The body of a small UAV is two thin plastic half shells that meet edge to edge at a level seam. At each bowed end something must line up the two edges while the sealant is applied and sets.

Requirements, with heights from the seam:
- Seat against an upright land inside the lower shell, 7 mm deep, curved to a radius of 298.6 mm.
- Guide the upper shell, which comes straight down, onto the same line. Its land has the same radius and is 5.5 mm high.
- Stay fixed to the lower shell while the upper one is fitted.
- A frame member stands 14 mm inboard of the land.
- Rain, sun and vibration; no structural load.
- Two per aircraft, 300 a year.

A short curved rail does this job. I sinter it from PA12 powder, because the curve and the stepped section come straight from the printer and 300 a year don't pay for a mould.

The rail is 1.5 mm thick and 12 mm high, and spans 12° of the 298.6 mm radius, about 62 mm. Its lower 7 mm fill the shell's land and give the glue its area. Just below the seam the outer face steps back 0.2 mm, so that the upper shell slides over it. A step of 0.05 mm would line the edges up more closely, but it is about one grain of the powder and half a printed layer, so it might not come out, and the shell might bind. With 0.2 mm the two edges can lie about 0.2 mm out of line at most.

The rail rises 5 mm, which leaves 0.5 mm under the end of the upper land. Over its top 2 mm the face leans back a further 0.5 mm. This catches a thin shell edge that is slightly out of line and leads it onto the seam.

The part in FreeCAD (millimetres):

```python
"""End strip."""

import FreeCAD as App
import Part
from FreeCAD import Vector

UP = Vector(0, 0, 1)
WALL, END_R = 1.4, 300
STRIP_T = 1.5
STRIP_LOW = 7
STRIP_HIGH = 5
END_STRIP_ARC = 12
STRIP_STEP = 0.2  # clears the upper shell; a much finer step is lost in sintering


def half_section(points):
    corners = [Vector(x, 0, z) for x, z in points]
    return Part.Face(Part.makePolygon(corners + corners[:1]))


def strip_section():
    """Stands in the lower shell's land, and leads the upper shell down onto the seam."""
    return half_section([(0, -STRIP_LOW), (0, -0.5), (-STRIP_STEP, -0.5), (-STRIP_STEP, STRIP_HIGH - 2), (-0.7, STRIP_HIGH), (-STRIP_T, STRIP_HIGH), (-STRIP_T, -STRIP_LOW)])


centre = Vector(-END_R + WALL, 0, 0)
section = strip_section()
section.rotate(centre, UP, -END_STRIP_ARC / 2)
part = section.revolve(centre, UP, END_STRIP_ARC)

result = part
Part.show(result)
```
